A powered arm support is levelled by an upright screw that lifts or lowers the tail of a tilting block. This part turns the screw's rotation into that movement.
- Screw: M8 x 1.25, stainless steel, vertical, 52 mm behind the block's pivot.
- Tail: two aluminium arms, 14.4 mm apart, each 10.8 mm thick and 12 mm high. Each has a horizontal slot 6.0 mm high, open to the rear.
- Between the arms, 8 mm are free ahead of the screw's axis. The gap's two front corners are rounded to 3.5 mm.
- The block tilts 6 degrees each way, so the part travels 5.5 mm up and down and slides about 0.3 mm along the slots.
- Load along the screw: 600 N when driving, 1.15 kN when the motor stalls on an end stop.
- It must not turn with the screw.
- 100 a year.

The part has to follow a straight screw while the tail swings, so it needs a cross axis that can turn and slide in the slots. I make it a barrel with two trunnions, all turned in line from bar, and tap it across. Phosphor bronze runs well on stainless steel and on the aluminium slots.

The barrel is 12 mm in diameter and 14 mm long. That leaves 0.2 mm to each arm, and up to 12 mm of thread. The trunnions are 5.96 mm thick, for 0.04 mm of play in the slots, and reach about 5 mm into each arm. A stall then gives 1150 / (2 x 5.96 x 4.9) = 20 MPa of mean pressure. In bending, 575 N at 2.65 mm from the barrel makes 73 MPa at a trunnion's root, which bronze bears easily. The slots lie in the plane in which the screw would swing the trunnions, so it is the barrel's flat ends that keep the nut from turning: they meet the arms within 3 degrees.

Both ends of the barrel have a chamfer of 1.5 mm x 45 degrees, for the gap's rounded front corners. Sharp end edges would lie 3.62 mm from the centres of those 3.5 mm corners, and so cut 0.12 mm into the block. With the chamfer, the flat ends stop where the rounding starts, 4.5 mm ahead of the screw's axis, and the barrel clears the corners by 0.2 mm, as it does the arms.

CAD program (build123d, mm):

```python
"""Tilt nut. Here z runs along the trunnions, and the vertical screw runs along y."""

from build123d import *

Y = Vector(0, 1, 0)


def outline(*corners):
    """A sketch through corners (x, y), or (x, y, radius) where they are rounded."""
    with BuildSketch() as sketch:
        with BuildLine():
            Polyline(*[c[:2] for c in corners], close=True)
        make_face()
        for x, y, r in [c for c in corners if len(c) > 2]:
            fillet(sketch.vertices().sort_by_distance((x, y, 0))[0], r)
    return sketch.sketch


def facing(point, out):
    """A place at the point, with its z along out."""
    return Location(Plane(point, z_dir=out))


def holes(points, out, d, depth, sink=0, bore=None):
    """Holes from the face that looks along out; sink: diameter of a 90 degree countersink; bore: diameter and depth of a counterbore."""
    with Locations(*[facing(p, out) for p in points]):
        Cylinder(d / 2, depth, align=(Align.CENTER, Align.CENTER, Align.MAX), mode=Mode.SUBTRACT)
        if sink:
            Cone(d / 2, sink / 2, (sink - d) / 2, align=(Align.CENTER, Align.CENTER, Align.MAX), mode=Mode.SUBTRACT)
        if bore:
            Cylinder(bore[0] / 2, bore[1], align=(Align.CENTER, Align.CENTER, Align.MAX), mode=Mode.SUBTRACT)


def turned(*corners):
    """Revolves a half section (r, z) about z."""
    revolve(Plane.XZ * outline(*corners), Axis.Z)


with BuildPart() as nut:
    # The barrel's chamfers clear the rounded corners of the block's gap
    turned((0, -12.5), (2.6, -12.5), (2.98, -12.1), (2.98, -7), (4.5, -7), (6, -5.5), (6, 5.5), (4.5, 7), (2.98, 7), (2.98, 12.1), (2.6, 12.5), (0, 12.5))
    holes([(0, 7, 0)], Y, 8, 14)

result = nut.part
```
